The control electronics of a delivery robot are built and tested on the bench, then fitted as one unit. This is their carrier. Yearly need: 300.

Datum: the robot's centre; x forward, y left, in mm.

- It rests on four M4 posts at (132, ±142) and (−150, ±142), and is lifted straight up through a clear opening of 410 x 316, centred on the datum.
- M4 screws from above hold the computer at (−25, 84), (−175, 84); inertial unit (−9, −14), (−55, −14); speaker (37, 112), (107, 112); sonar unit (4, 40), (4, 140); device rail (78, 54), (78, −106).
- Two circuit boards stand 10 above the underside on M3 supports, centred on (−60, −105) with holes 121 x 71 apart, and on (−132, −20) with holes 87 x 61 apart.
- Nothing may hang more than 4 below it: a cross member, 16 wide, passes under it at x −46. Another, at x −196, lies just behind it.
- Load: 3 kg, with shocks of 3 g.

Everything has to be screwed on from above, since nobody reaches underneath once the unit is in. So the plate carries its own threads: self-clinching M4 nuts for the units and the rail, and pressed-in standoffs for the boards. Their holes are drilled; the rest is laser-cut.

A flat sheet of 5052-H32, 3.04 mm thick, is enough. With all 90 N at mid-span between posts 282 mm apart, the stress is 90 x 282/4 / 462 mm³ = 14 MPa. At rest the 3 kg bends it by about 0.4 mm, so it needs no folded edges. A 3 g shock makes that about 1.3 mm, and this sets the thickness. The inertial unit's rear nut, 2 mm deep, lies partly over a cross member and then needs 3.3 mm where 4 are free. A 2.28 mm sheet would be strong enough and 0.2 kg lighter, but would bend by about 3 mm; the nut would need 5 mm and could strike. That unit weighs only 40 g, so M4 x 6 screws hold it. Through its 2 mm ears they end inside the nuts, where 8 mm ones would hang 3 mm below the sheet and need more than 4 in a shock.

The outline is 328 x 300 mm with 8 mm corners. It takes in every unit's screws. Centred on x −22, it clears the opening by 19 mm at the rear, 63 mm at the front and 8 mm at each side.

The model, in CadQuery:

```python
"""Electronics plate."""

import cadquery as cq

SHEET = 3.04  # stiff enough to keep the inertial unit's rear nut off the cross member in a shock
CLEAR = {3: 3.4, 4: 4.5, 5: 5.5, 6: 6.6, 8: 9}
CLINCH = {4: (5.4, 7.9, 2), 6: (8.7, 11, 4), 8: (10.5, 12.7, 5.5)}  # self-clinching nuts: hole, body, height
STANDOFF_HOLE = 4.2
SIDES = (1, -1)  # left, right
CORNERS = [(1, 1), (1, -1), (-1, 1), (-1, -1)]


def four(x, y):
    return [(sx * x, sy * y) for sx, sy in CORNERS]


SHELF_SIZE = (328, 300, 8)
SHELF_X = -22
SHELF_POSTS = [(132, 142), (132, -142), (-150, 142), (-150, -142)]
COMPUTER_AT = (-100, 84)
COMPUTER_SIZE = (160, 100, 46)
IMU_AT, IMU_SIZE, SPEAKER_AT, SPEAKER_SIZE = (-32, -14), (56, 30, 14), (72, 112), (80, 56, 26)
EVALUATOR_AT, EVALUATOR_SIZE = (4, 90), (110, 26, 62)  # for the safety sonars; it stands across the plate
UNIT_EAR = 10
RAIL_X = 78
RAIL_Y = -26
RAIL_SCREW = 80
BOARD_INSET = 4.5
POWER_AT, POWER_SIZE, CONTROL_AT, CONTROL_SIZE = (-60, -105), (130, 80), (-132, -20), (96, 70)


def ears(place, size):
    return [(place[0] + s * (size[0] - UNIT_EAR) / 2, place[1]) for s in SIDES]


def board_holes(size):
    return four(size[0] / 2 - BOARD_INSET, size[1] / 2 - BOARD_INSET)


UNIT_SCREWS = ears(COMPUTER_AT, COMPUTER_SIZE) + ears(IMU_AT, IMU_SIZE) + ears(SPEAKER_AT, SPEAKER_SIZE) + [(EVALUATOR_AT[0], EVALUATOR_AT[1] + u) for u, _ in ears((0, 0), EVALUATOR_SIZE)]
RAIL_SCREWS = [(RAIL_X, RAIL_Y + s * RAIL_SCREW) for s in SIDES]
STANDOFFS = [(x + u, y + v) for (x, y), size in ((POWER_AT, POWER_SIZE), (CONTROL_AT, CONTROL_SIZE)) for u, v in board_holes(size)]

length, width, corner = SHELF_SIZE
shelf = (
    cq.Workplane("XY")
    .box(length, width, SHEET, centered=(True, True, False))
    .edges("|Z")
    .fillet(corner)
    .translate((SHELF_X, 0, 0))
)
for places, d in ((SHELF_POSTS, CLEAR[4]), (UNIT_SCREWS + RAIL_SCREWS, CLINCH[4][0]), (STANDOFFS, STANDOFF_HOLE)):
    shelf = shelf.cut(cq.Workplane("XY").pushPoints(places).circle(d / 2).extrude(SHEET))

result = shelf
```
